This plate closes a drone's electronics bay and carries its battery: 950 g, 164 x 58 mm, lying from x = -97 to 67. Measure from the craft's centre, x toward the tail, in mm.

It rests on M3 standoffs at (85, ±11), (35, ±19), (-35, ±19) and (-83, ±14.5). The button-head screws into them stand 1.65 mm above the plate, six of them under the battery. So the battery lies on a 3 mm rubber pad, 120 x 40 mm, which is glued to the plate from x = -78 to 42 and notched round the four heads at x = ±35. Two 22 mm straps, centred at x = -20 and 17, go round plate and battery and mustn't creep along it. A power socket comes up from below at (73, 0); its body is 8.2 x 15.5 mm, the long side across, and M2.5 screws enter its flange at (73, ±10.2). Two camera side plates, 2.5 mm thick, end in 5 mm tabs at (-91.5, ±10.75). An antenna nut, 8 mm across flats, leans 27 degrees rearward through the plate's level at about x = 90, and the plate must lift off past it.

A 3 g landing makes the battery press with 28 N. Yearly need: 10,000. No carbon-fibre or glass-epoxy sheet, please.

With eight standoffs under it and 28 N on top, this plate bears little, so 2 mm of phenolic laminate is enough. It is routed flat, 191 mm long.

At 48 mm it is narrower than the battery, so the straps run down the battery's sides and tuck in under the plate. Each strap lies in a notch 2 mm deep and 24 mm long at its floor. That leaves 1 mm at each side of the strap and stops it from creeping.

The socket's opening is 8.5 x 15.8 mm, 0.15 mm clear all round, with 2.7 mm holes for its screws. The antenna nut gets a 13 mm wide notch open to the tail, so the plate lifts away with the antenna's mount in place.

The camera slots are 6.4 x 2.8 mm. Four windows lighten the middle.

CAD program (CadQuery, mm):

```python
"""Top plate."""

import math

import cadquery as cq

TOP_T = 2
M25_HOLE = 2.7
M3_HOLE = 3.2
STANDOFFS = ((85, 11), (35, 19), (-35, 19), (-83, 14.5))
WINDOW_R = 2
TOP_SIDE = ((93, 18, 3), (88.5, 21, 2), (82.5, 24, 2), (69.5, 24, 2), (66, 21, 2), (46, 21, 3), (42, 24, 3))
TOP_NOSE = ((-42, 24, 3), (-46, 21, 3), (-84, 21, 6), (-98, 15, 3), (-98, 7, 2), (-93, 4, 2))
TOP_WINDOWS = ((54, 16, 22), (-60, 24, 14), (-18, 22, 14), (18, 22, 14))
ANTENNA_NOTCH = (82.5, 6.5)  # x, half width
STRAP_NOTCH_Y = 22
CAMERA_W = 19
CHEEK_T = 2.5
CHEEK_TABS = ((-96, 8), (-91.5, 5))  # x and length of the lower and the upper tab
SLOT_PLAY, SLOT_R, SLOT_END = 0.15, 1.05, 0.7
XT_X = 73
XT_BODY = (8.2, 15.5)
XT_SCREW_Y = 10.2
STRAP_X = (-20, 17)
STRAP_W = 22


def outline(corners):
    """A closed wire through corners (x, y, radius)."""
    points = [cq.Vector(x, y, 0) for x, y, _ in corners]
    wire = cq.Workplane("XY")
    for i, (_, _, r) in enumerate(corners):
        corner = points[i]
        back = (points[i - 1] - corner).normalized()
        ahead = (points(i + 1) if callable(points) else points[(i + 1) % len(points)]) - corner
        ahead = ahead.normalized()
        half_angle = back.getAngle(ahead) / 2
        reach = r / math.tan(half_angle)
        start = corner + back * reach
        middle = corner + (back + ahead).normalized() * (r / math.sin(half_angle) - r)
        end = corner + ahead * reach
        wire = wire.lineTo(start.x, start.y) if i else wire.moveTo(start.x, start.y)
        wire = wire.threePointArc((middle.x, middle.y), (end.x, end.y))
    return wire.close()


def both_sides(half):
    """Corners of the +y side, followed by their mirror images."""
    return [*half, *[(x, -y, r) for x, y, r in reversed(half) if y]]


def pairs(spots):
    return [(x, side * y) for x, y in spots for side in (1, -1)]


def rounded_cutter(spots, length, width, radius):
    return cq.Workplane("XY").pushPoints(spots).rect(length, width).extrude(TOP_T).edges("|Z").fillet(radius)


def cheek_slots(x, length):
    """The two slots for a tab of each camera plate."""
    return rounded_cutter(
        pairs([(x, (CAMERA_W + CHEEK_T) / 2)]), length + 2 * SLOT_END, CHEEK_T + 2 * SLOT_PLAY, SLOT_R)


notch_x, notch_y = ANTENNA_NOTCH
tail_x, edge = TOP_SIDE[0][0], TOP_SIDE[-1][1]
notches = [corner for x in reversed(STRAP_X) for corner in (
    (x + STRAP_W / 2 + 3, edge, 2), (x + STRAP_W / 2 + 1, STRAP_NOTCH_Y, 2), (x - STRAP_W / 2 - 1, STRAP_NOTCH_Y, 2), (x - STRAP_W / 2 - 3, edge, 2))]

plate = outline(
    both_sides([(notch_x, notch_y, 4), (tail_x, notch_y, 2), *TOP_SIDE, *notches, *TOP_NOSE])
).extrude(TOP_T)
for x, length, width in TOP_WINDOWS:
    plate = plate.cut(rounded_cutter([(x, 0)], length, width, WINDOW_R))
plate = plate.cut(cheek_slots(*CHEEK_TABS[1]))
plate = plate.cut(rounded_cutter([(XT_X, 0)], XT_BODY[0] + 2 * SLOT_PLAY, XT_BODY[1] + 2 * SLOT_PLAY, SLOT_R))

result = (
    plate
    .faces(">Z").workplane(origin=(0, 0, 0))
    .pushPoints(pairs([(XT_X, XT_SCREW_Y)])).hole(M25_HOLE)
    .faces(">Z").workplane(origin=(0, 0, 0))
    .pushPoints(pairs(STANDOFFS)).hole(M3_HOLE)
)
```
